A small torsion spring sits round the middle joint of each prosthetic finger, and something has to keep its coils centred on the shaft. The shaft is 2.99 mm in diameter, the spring is 6.1 mm wide and 5.9 mm inside when the finger is straight and 5.7 mm when it is closed, and the slot in the fingertip that holds both is 6.25 mm wide at its narrowest near the shaft. The joint moves about 90 degrees at every grip, in the open and without regular oiling, and 4,000 pieces a year are needed, for right and left hands together.

As the finger closes, the spring winds up and its inside shrinks to 5.7 mm. If it gripped its core there, it would bind and lose torque. A 5.3 mm outside leaves 0.2 mm all round at that point and still keeps the coils central.

The bore is 3.1 mm, a loose fit on the 2.99 mm shaft, so the shaft is pushed through by hand once ring and spring lie in the slot. A length of 6 mm carries nearly the whole coil and keeps 0.25 mm of end play in the slot.

Acetal slides on steel without oil and hardly swells in the wet, so wire and shaft don't wear each other. The piece is a plain ring, turned from rod and cut to length. Its outer edges have 0.3 mm chamfers, so that the spring goes on without catching.

The model, in CadQuery:

```python
"""Spring arbor."""

import cadquery as cq

LEAD_IN = 0.3  # chamfer of the outer edges
ARBOR_D, ARBOR_BORE, ARBOR_L = 5.3, 3.1, 6

arbor = (
    cq.Workplane("XY")
    .workplane(offset=-ARBOR_L / 2)
    .circle(ARBOR_D / 2)
    .extrude(ARBOR_L)
    .edges("%CIRCLE")
    .chamfer(LEAD_IN)
    .cut(cq.Workplane("XY").circle(ARBOR_BORE / 2).extrude(ARBOR_L, both=True))
)

result = arbor
```
